- Holds the pull ring on the end of a drone's battery. The ring must fold flat, swing up and stay where it is put, without rattling.
- Datum: the centre of the battery's flat end boss, 26 mm across.
- One M3 thread at the centre, 4.8 mm deep, for an M3 × 6 pan-head screw.
- Ring: a D of 3 mm stainless wire, 24 mm wide inside, lying on the boss, with its straight side 7.5 mm below the centre. That side is straight for 14.7 mm.
- Pull: about 40 N frees the battery. Someone will also hang the whole drone from it, 45 N.
- Sea water, sun, −10 to 45 °C.
- 3,000 a year.

With one screw in the middle and the ring's bar to one side, the clip works as a small lever. It stands on a heel above the screw and on the wire below it. Between them it clears the boss by 0.3 mm, so tightening the screw pinches the wire. That friction holds the ring at any angle and stops it rattling.

The clip's lip below the wire clears the boss by 0.3 mm too. Measured from the heel's foot, the groove is only 0.02 mm shallower than the wire, which is less than the tolerance of either. With a thin wire or a deep groove, a lip that reached down to the boss's level would land on it, and the ring would be loose. If the two together lose 0.1 mm, the clip tips on its heel and the lip's edge sinks by 0.1 mm × 13.1 / 9.5 = 0.14 mm, so the screw still pinches the wire.

It is moulded in PA6-GF30, which is stiff enough to keep the pinch and does not corrode. The groove has a radius of 1.48 mm, a little under the wire's, with 2 mm of plastic over it.

The clip is 5 mm high. Its weakest section runs through the screw hole. There 45 N × 7.5 mm over about 17 mm³ gives 20 MPa on top of the screw's pinch, low for this nylon even when wet. The screw's head sinks into a 6 mm recess and clamps a 1.7 mm floor.

The part in FreeCAD (millimetres):

```python
"""Ring clip. X and Y start at the boss's centre, with Y up; Z points out of the battery, and the boss's face lies at Z = 205."""

import math
import FreeCAD as App
import Part
from FreeCAD import Vector

DRAFT = 1
PULL_WIRE = 3
PULL_BAR_Y = -7.5
TAIL_END = 205


def prism(points, z0, z1, draft):
    """A convex outline, counterclockwise, drawn from z0 to z1; it narrows by the draft toward z1."""
    inset = (z1 - z0) * math.tan(math.radians(draft))
    low = [Vector(x, y, z0) for x, y in points]
    high = []
    for i, p in enumerate(low):
        a = (p - low[i - 1]).normalize()
        b = (low[(i + 1) % len(low)] - p).normalize()
        high.append(p + (b - a) * (inset / a.cross(b).z) + Vector(0, 0, z1 - z0))
    loops = [low[::-1], high]
    for i in range(len(low)):
        j = (i + 1) % len(low)
        loops.append([low[i], low[j], high[j], high[i]])
    faces = [Part.Face(Part.makePolygon([*loop, loop[0]])) for loop in loops]
    return Part.makeSolid(Part.makeShell(faces))


PULL_Z = TAIL_END + PULL_WIRE / 2
CLIP_TOP, CLIP_HEEL, CLIP_RELIEF = TAIL_END + 5, 2, 0.3  # the clip stands on its heel and on the ring, which its screw pinches


def clip_groove():
    """The wire's groove, and the gap over the boss on both sides of it."""
    r, under = PULL_WIRE / 2 - 0.02, TAIL_END + CLIP_RELIEF
    points = [Vector(-9, y, z) for y, z in [
        (PULL_BAR_Y - r, PULL_Z),
        (PULL_BAR_Y - r - 0.05, under),
        (PULL_BAR_Y - 4, under),
        (PULL_BAR_Y - 4, TAIL_END),
        (CLIP_HEEL, TAIL_END),
        (CLIP_HEEL - 0.3, under),
        (PULL_BAR_Y + r + 0.05, under),
        (PULL_BAR_Y + r, PULL_Z),
    ]]
    edges = [Part.LineSegment(p, q).toShape() for p, q in zip(points, points[1:])]
    edges.append(Part.Arc(points[-1], Vector(-9, PULL_BAR_Y, PULL_Z + r), points[0]).toShape())
    return Part.Face(Part.Wire(edges)).extrude(Vector(18, 0, 0))


height = CLIP_TOP - TAIL_END

# the slanted sides run on into the round end
body = prism([
    (7.4, PULL_BAR_Y - 3.6),
    (7.4, PULL_BAR_Y + 3),
    (3.8, 2.25),
    (-3.8, 2.25),
    (-7.4, PULL_BAR_Y + 3),
    (-7.4, PULL_BAR_Y - 3.6),
], TAIL_END, CLIP_TOP, DRAFT)
round_end = Part.makeCone(4.46, 4.46 - height * math.tan(math.radians(DRAFT)), height, Vector(0, 0, TAIL_END))
clip = body.fuse(round_end).removeSplitter()

clip = clip.cut(clip_groove())
clip = clip.cut(Part.makeCylinder(3.3 / 2, height, Vector(0, 0, TAIL_END)))
clip = clip.cut(Part.makeCylinder(6 / 2, height - 2, Vector(0, 0, TAIL_END + 2)))

result = clip.removeSplitter()
Part.show(result)
```
